Design the fixed ring of a solar array's four-point ball bearing. Heights are from the ball plane.

- Thirty 20 mm balls on a 222 mm circle, touching at 45 degrees, with 0.02 mm of play at each contact.
- The worst ball presses with 29 kN along each contact in a storm.
- The turning ring around it has a 223 mm bore.
- Below, it sits at height -30 in a 221 mm register, with an O-ring of 217 × 2 mm in the corner.
- Bolts from below: 15 M16 on 175 mm, spaced as 16, and four M8 on 186 mm, the first 33.75 degrees anticlockwise of the empty place. None may break through the top.
- Balls enter through this ring at the empty bolt place. A 23.95 mm round plug with a 20 × 2 mm O-ring then closes the way from the bore, held by an upright 10 mm pin at 86 mm radius.
- A rubber lip runs on the top face, height 22, at 100.5 mm radius.
- Cable passage: 145 mm.

Yearly need: 5,000.

The raceway must be hard and the threads tough, so the ring is 42CrMo4. It is forged, turned and drilled, and only then is the groove induction hardened about 3.5 mm deep and ground.

Two arcs of 10.4 mm radius form the pointed groove. The M16 threads end 5.4 mm from its bottom, which leaves tough metal behind the case. They are 32 mm deep, and the drill stops 14 mm below the top face, so rain has no path through.

A 24 mm radial hole lets the 20 mm balls in, with a tapered mouth at the bore that squeezes the plug's O-ring as it enters. The pin's hole is 9.97 mm, so the pin is tight above and below the plug.

The outside is 220.9 mm, which centres with 0.1 mm of play. A 2.8 mm chamfer at the foot squeezes the O-ring into the register's corner.

The part in CadQuery (millimetres):

```python
"""Inner ring."""

import math
import cadquery as cq

THREADS = {5: (0.8, 4.2), 6: (1, 5), 8: (1.25, 6.8), 10: (1.5, 8.5), 14: (2, 12), 16: (2, 14)}  # ISO 261: pitch, tap drill
EDGE = 1
BORE = 145
BOLT, BOLTS, BOLT_DEPTH = 16, 16, 32
FIXED_PCD = 175
BOLT_STEP = 360 / BOLTS
RACE_D, RING_GAP = 222, 1
INNER_R, OUTER_R = (RACE_D - RING_GAP) / 2, (RACE_D + RING_GAP) / 2
INNER_LOW, INNER_HIGH = -30, 22
PILOT_PLAY, PILOT_CHAMFER = 0.1, 2.8  # the ring centres in the register below
BALL_D = 20
ARCH_R = 10.4
BALL_PLAY = 0.02
ARCH_SHIFT = (ARCH_R - BALL_D / 2 - BALL_PLAY) / math.sqrt(2)
PLUG_D = 24
MOUTH_D, MOUTH_AT, MOUTH_SLOPE = 27, 71, 30  # lead-in of the loading hole
PIN_R = 86
PIN_HOLE = 9.97
KEEPER = 8
KEEPER_DEPTH = 22
RING_SCREW_PCD = 186
UNDERSIDE = cq.Workplane("XY", origin=(0, 0, INNER_LOW))
FIXED_HOLES = UNDERSIDE.polarArray(FIXED_PCD / 2, BOLT_STEP - 90, BOLT_STEP, BOLTS - 1, fill=False)  # the plug takes the sixteenth place
RING_SCREWS = UNDERSIDE.polarArray(RING_SCREW_PCD / 2, 1.5 * BOLT_STEP, 360, 4)


def tapped(places, d, depth, spare=3):
    """A blind thread, drilled some pitches deeper."""
    pitch, drill = THREADS[d]
    thread = places.circle(d / 2).extrude(depth)
    return thread.union(places.circle(drill / 2).extrude(depth + spare * pitch))


def arch_apex(radius):
    return math.sqrt(radius**2 - ARCH_SHIFT**2) - ARCH_SHIFT


def raceway():
    """Two pointed arches that touch the ball at 45 degrees."""
    r, apex = RACE_D / 2, arch_apex(ARCH_R)
    touch = ARCH_R / math.sqrt(2) - ARCH_SHIFT
    return (
        cq.Workplane("XZ")
        .moveTo(r, -apex)
        .threePointArc((r - touch, -touch), (r - apex, 0))
        .threePointArc((r - touch, touch), (r, apex))
        .threePointArc((r + touch, touch), (r + apex, 0))
        .threePointArc((r + touch, -touch), (r, -apex))
        .close()
        .revolve(360, (0, 0, 0), (0, 1, 0))
    )


LAND_R = INNER_R - PILOT_PLAY / 2
INNER_SECTION = [(BORE / 2, INNER_LOW), (LAND_R - PILOT_CHAMFER, INNER_LOW), (LAND_R, INNER_LOW + PILOT_CHAMFER),  # the chamfer squeezes an O-ring into the seat's corner
                 (LAND_R, INNER_HIGH - EDGE), (LAND_R - EDGE, INNER_HIGH), (BORE / 2 + EDGE, INNER_HIGH), (BORE / 2, INNER_HIGH - EDGE)]

loading_hole = cq.Workplane("XZ").circle(PLUG_D / 2).extrude(OUTER_R)
mouth = (
    cq.Workplane("XZ")
    .workplane(offset=MOUTH_AT)
    .circle(MOUTH_D / 2)
    .extrude(MOUTH_D - PLUG_D, taper=MOUTH_SLOPE)
)
pin_hole = UNDERSIDE.center(0, -PIN_R).circle(PIN_HOLE / 2).extrude(INNER_HIGH - INNER_LOW)

ring = (
    cq.Workplane("XZ")
    .polyline(INNER_SECTION)
    .close()
    .revolve(360, (0, 0, 0), (0, 1, 0))
    .cut(raceway())
    .cut(loading_hole)
    .cut(mouth)
    .cut(pin_hole)
    .cut(tapped(FIXED_HOLES, BOLT, BOLT_DEPTH))
    .cut(tapped(RING_SCREWS, KEEPER, KEEPER_DEPTH))
)

result = ring
```
